Fixed guard panel for the end of a machine cabinet; the same panel must suit the left and right ends.

- Datum: lower rear corner of the frame's outside face. The frame is 720 mm high and stands on a deck that projects 3 mm beyond it.
- T-slots for M6 nuts: bottom rail at 20 mm height, top rail at 700 mm, rear post 20 mm forward of the datum.
- The front post has no slot on this side. From 559 mm forward of the datum its surface curves away with a 40 mm radius.
- Load: a knock or a leaning hand. No opening a finger could enter.
- One person fits it; under 4 kg.
- Dry dust; edges are touched in handling.
- 24 a year.

A flat sheet is enough, because the frame behind it carries the load. At 24 a year it is laser-cut, with no tooling.

- Material is 3 mm 5052 aluminium: 563 × 720 × 3 mm weighs 3.3 kg. The same sheet in steel would be over 9 kg.
- Height is the frame's full 720 mm, so the panel's lower edge stands on the deck's 3 mm ledge while the screws go in.
- The front edge ends 563 mm from the rear, 4 mm past the start of the post's curve. There the surface has dropped only 0.2 mm, so no gap opens.
- Five 6.6 mm holes take M6 screws: two on each rail, 480 mm apart, and one halfway up the rear post.
- The sheet is flat and its holes go straight through, so turning it over makes the other hand.

Edges are broken on the router before powder coating.

The part in build123d (millimetres):

```python
"""Side wall, drawn flat: x runs to the rear and y up; the frame's lower rear corner, the brief's datum, is at x = 144, y = 0."""

from build123d import *

CLEARANCE = {2: 2.4, 3: 3.4, 4: 4.5, 5: 5.5, 6: 6.6, 8: 9}  # ISO 273, medium
PROFILE = 40
PROFILE_R = 4
INNER_FRONT = -415
INNER_REAR = 104
CABINET_H = 720
MID_Y = (INNER_FRONT + INNER_REAR) / 2
POST_Y = (INNER_FRONT - PROFILE / 2, INNER_REAR + PROFILE / 2)
SHEET_T = 3
SIDE_FIXINGS = [MID_Y + s for s in (-240, 240)]
FACES = {"+X": (1, 0, 0), "-X": (-1, 0, 0), "+Y": (0, 1, 0), "-Y": (0, -1, 0), "+Z": (0, 0, 1), "-Z": (0, 0, -1)}


def drill(sets):
    for h in sets:
        with Locations(*[Plane(p, z_dir=FACES[h.face]) for p in h.at]):
            if h.bore[0]:
                CounterBoreHole(h.d / 2, h.bore[0] / 2, h.bore[1], h.depth)
            elif h.sink:
                CounterSinkHole(h.d / 2, h.sink / 2, h.depth, 90)
            else:
                Hole(h.d / 2, h.depth)
            if h.kind == "tap" and h.blind:  # the core hole runs three pitches on
                Hole((h.d - h.pitch) / 2, h.depth + 3 * h.pitch)


def span(size):
    """A size is a pair of limits, or a width about zero."""
    return size if isinstance(size, tuple) else (-size / 2, size / 2)


def field(x, y, r=0, mode=Mode.ADD):
    x, y = span(x), span(y)
    with Locations((sum(x) / 2, sum(y) / 2)):
        if r:
            RectangleRounded(x[1] - x[0], y[1] - y[0], r, mode=mode)
        else:
            Rectangle(x[1] - x[0], y[1] - y[0], mode=mode)


def pierce(points, d, length=0, angle=0):
    with Locations(*points):
        if length:
            SlotOverall(length, d, angle, mode=Mode.SUBTRACT)
        else:
            Circle(d / 2, mode=Mode.SUBTRACT)


RAIL_LEVELS = (PROFILE / 2, CABINET_H - PROFILE / 2)
SIDE_WALL_SCREWS = [(y, z) for z in RAIL_LEVELS for y in SIDE_FIXINGS] + [(POST_Y[1], CABINET_H / 2)]


def side_wall_outline():
    with BuildSketch() as outline:
        field((INNER_FRONT - PROFILE_R, INNER_REAR + PROFILE), (0, CABINET_H), 2)
        pierce(SIDE_WALL_SCREWS, CLEARANCE[6])
    return outline.sketch


outline = side_wall_outline()
thickness = SHEET_T
holes = ()

with BuildPart() as plate:
    extrude(outline, thickness)
    drill(holes)

result = plate.part
```
